The front idler of each rubber track turns on a fixed axle held in a fork. The mower has two, so 600 are made a year.

Distances are from the wheel's mid-plane, the same both ways:
- Two 6204 bearings (20 × 47 × 14) lie from 6.6 to 20.6 mm. Their outer rings turn, and their inner rings must be located and clamped. An inner ring is 28.6 mm across.
- Collars fill the space from 20.6 to 28.6 mm.
- Fork plates lie from 28.6 to 34.9 mm, with slots 20.5 mm wide, open to the front.
- Outside each plate come a 3 mm washer and an M20 lock nut 24 mm high.
- The bore between the bearings is 41 mm.
- Load: 6 kN rearward, from both strands of the track under full reverse drive plus pretension.
- Mud, water, shocks.

Each bearing brings 3 kN, 18.2 mm inside its fork plate. The moment between the bearings is 55 N m, which gives 69 MPa in a 20 mm bar. C45 carries that with room for shocks.

I turn it from 25.4 mm bright bar. The middle 13.15 mm keeps the bar's full diameter, so each end of it is a shoulder 2.7 mm high for an inner ring. It stays inside the ring's 28.6 mm face and clear of the 41 mm bore.

From the shoulders outward the axle is 19.99 mm. The inner rings stand still against the load, so they may slide on for assembly; the nuts then clamp rings, collars and fork against the shoulders.

The ends take M20 threads. At 125.85 mm overall, each end stands 1 mm past its lock nut, so the thread passes right through the nylon. The finish is zinc.

The model, in build123d:

```python
"""Idler axle."""

import math
from build123d import *

T6 = 6.35
BEAM_HALF = 52
WHEEL_BEARING = (20, 47, 14)  # 6204
RING_SLIP = 0.01
ROLLER_SEAT = 44
AXLE_D = 20
AXLE_THREAD = 30
AXLE_BAR = 25.4
SLIDER = 57.15
SPACER_LEN = BEAM_HALF - ROLLER_SEAT
IDLER_SEAT = SLIDER / 2 - SPACER_LEN


def outline(*corners):
    """A face through corners (x, y), or (x, y, radius) where it is rounded."""
    points = [Vector(*c[:2]) for c in corners]
    if sum(a.cross(b).Z for a, b in zip(points, points[1:] + points[:1])) < 0:
        return outline(*corners[::-1])
    ends, edges = [], []
    for k, (at, corner) in enumerate(zip(points, corners)):
        back, on = (points[k - 1] - at).normalized(), (points[(k + 1) % len(points)] - at).normalized()
        r, half = (corner[2] if len(corner) > 2 else 0), math.radians(back.get_angle(on)) / 2
        reach = r / math.tan(half)
        ends.append((at + back * reach, at + (back + on).normalized() * (r / math.sin(half) - r) if r else None, at + on * reach))
    for (a, middle, b), following in zip(ends, ends[1:] + ends[:1]):
        if middle is not None:
            edges.append(Edge.make_three_point_arc(a, middle, b))
        if (following[0] - b).length > 1e-6:
            edges.append(Edge.make_line(b, following[0]))
    return Face(Wire(edges))


def section(profile):
    """The half section (radius, z) of a round piece, ready to revolve."""
    return Plane.XZ * outline(*profile)


def both_ends(half):
    """A profile that is the same on both sides of z = 0."""
    return [*half, *((r, -z, *rest) for r, z, *rest in half[::-1])]


shoulder = IDLER_SEAT - WHEEL_BEARING[2]
clamped = SLIDER / 2 + T6
body = AXLE_BAR

r, end = (AXLE_D - RING_SLIP) / 2, clamped + AXLE_THREAD - 2
with BuildPart() as shaft:
    revolve(section(both_ends([(0, end), (r - 1.6, end), (r, end - 1.6), (r, shoulder), (body / 2 - 0.3, shoulder), (body / 2, shoulder - 0.3)])))

result = shaft.part
```
